This is the base plate of one gripper head. A cylinder and a rocker beneath and above it close two carriages on guide shafts. Datum: plate centre, x across, y along the shafts.

- Four shaft blocks below, 60 mm wide and 25 mm long, centred at x ±96, y ±267.5; each has two M6 screws 32 mm apart in x.
- Two 22 mm posts pass through and travel: at x 52 from y −134 to −26, and at x −52 from y 26 to 134.
- Rocker boss, 30 mm, welded at the centre: 1.3 kN sideways.
- Cylinder mount welded below at y 80 to 90, x −35 to 96: 47 N m, reversing.
- Two air fittings on the cylinder, 13 mm, come up through the plate at (0, 72) and (0, −67).
- Control box above: M5 at x ±56, y −237 and −184, with a silencer at (0, −184).
- Two stiffening beams, 40 mm wide, on top at x ±96.
- 20 a year.

Nearly everything here is an opening in a flat sheet, so the deck is laser-cut from 5 mm S235 and stays flat. Its outline, 252 × 560 mm, is that of the shaft blocks: 96 + 30 mm to each side and 267.5 + 12.5 mm to each end.

The posts run in slots 26 mm wide, with 2 mm on each side and at least 2.5 mm at the ends of travel. One slot stops at y −12 and the other at y 12, so an unbroken band crosses the centre and carries the rocker's boss. The steel round the cylinder mount is also left whole, apart from a 15 mm hole for the air fitting at y 72. Beyond it the slots widen into windows, and the one on the −y side lets the other fitting through.

The 15 mm hole ends only 0.7 mm from the mount's face at y 80, and the fitting itself 1.7 mm from it, so a weld bead there would foul the fitting. That face therefore stays unwelded from x −10 to 10, which the program notes at the hole. The other 111 mm of it and the whole face at y 90 get a fillet of 3 mm throat. Across the mount's 10 mm, 47 N m puts 4.7 kN on each weld, a mean of 14 MPa on the shorter one, so the gap costs no needed strength.

An 84 mm square window under the control box lets the silencer through. The M5 threads are cut straight into the 5 mm plate. Screw holes for the blocks are 6.6 mm, which leaves room to align the shafts. The two beams on top give the bending stiffness that 5 mm lacks.

The model, in CadQuery:

```python
"""Deck."""

import math
import cadquery as cq

SHAFT_X = 96
DECK_W = 252
DECK_L = 560
DECK_T = 5
SHAFT_BLOCK_T = 25
SHAFT_BLOCK_SCREW = 16
SHAFT_FREE = DECK_L / 2 - SHAFT_BLOCK_T
STOP_RING_T = 5
SLEEVE_L = 142
CARRIAGE_END, CYLINDER_STROKE = 206, 110
SHUT, OPENING = CARRIAGE_END - SLEEVE_L, SHAFT_FREE - STOP_RING_T - CARRIAGE_END  # each carriage's travel to its two stops
CYLINDER_OUT = (CYLINDER_STROKE + SHUT - OPENING) / 2
CARRIAGE_FACE = CARRIAGE_END - 10
CYLINDER_L = CYLINDER_STROKE + 45
PORT_IN = 8.2
ROD_OUT = 8
ROD_JOINT_L = 48
CYLINDER_BACK = CYLINDER_L + ROD_OUT + CYLINDER_OUT + ROD_JOINT_L - CARRIAGE_FACE
ELBOW_WAY = 15
ROCKER_R = 60
ROCKER_ANGLE = 0
LINK_L = 90
LINK_POST_D = 22
LINK_POST_X = 52
ROCKER_PIN = (ROCKER_R * math.cos(math.radians(ROCKER_ANGLE)), ROCKER_R * math.sin(math.radians(ROCKER_ANGLE)))
LINK_POST_Y = ROCKER_PIN[1] - math.sqrt(LINK_L**2 - (LINK_POST_X - ROCKER_PIN[0]) ** 2)
BOX_Y = -212
DIN_Y, DIN_SCREW, VALVE_Y = -25, 56, 28
SIDES = (-1, 1)
CLEAR = {5: 5.5, 6: 6.6, 8: 9, 10: 11, 12: 13, 16: 17}


def outline(corners, radius):
    """A deck-thick block through corners (x, y), all rounded to the radius."""
    return cq.Workplane("XY").polyline(corners).close().extrude(DECK_T).edges("|Z").fillet(radius)


BLOCK_Y = SHAFT_FREE + SHAFT_BLOCK_T / 2
BLOCK_SCREWS = [(a * SHAFT_X + b * SHAFT_BLOCK_SCREW, c * BLOCK_Y) for a in SIDES for b in SIDES for c in SIDES]
BOX_SCREWS = [(side * DIN_SCREW, BOX_Y + y) for y in (DIN_Y, VALVE_Y) for side in SIDES]
PORTS_Y = (CYLINDER_BACK - CYLINDER_L + PORT_IN, CYLINDER_BACK - PORT_IN)


def make_deck():
    """The link posts run in its slots. Its solid middle bears the cylinder and the rocker."""
    half = LINK_POST_D / 2 + 2
    inner, outer, near, far = LINK_POST_X - half, LINK_POST_X + half, round(-LINK_POST_Y - SHUT - half - 1), round(OPENING - LINK_POST_Y + half + 1)
    return (
        cq.Workplane("XY")
        .rect(DECK_W, DECK_L)
        .extrude(DECK_T)
        .edges("|Z")
        .fillet(4)
        .cut(outline([(-68, -far), (outer, -far), (outer, -near), (inner, -near), (inner, -54), (-68, -54)], 8))
        .cut(outline([(68, 240), (-outer, 240), (-outer, near), (-inner, near), (-inner, 140), (68, 140)], 8))
        .cut(cq.Workplane("XY").center(0, BOX_Y).rect(84, 84).extrude(DECK_T).edges("|Z").fillet(8))
        .faces(">Z")
        .workplane(origin=(0, 0, 0))
        .pushPoints(BLOCK_SCREWS)
        .hole(CLEAR[6])
        .pushPoints(BOX_SCREWS)
        .hole(5)
        .pushPoints([(0, PORTS_Y[1])])  # beside it the cylinder mount's face stays unwelded from x -10 to 10
        .hole(ELBOW_WAY)
    )


result = make_deck()
```
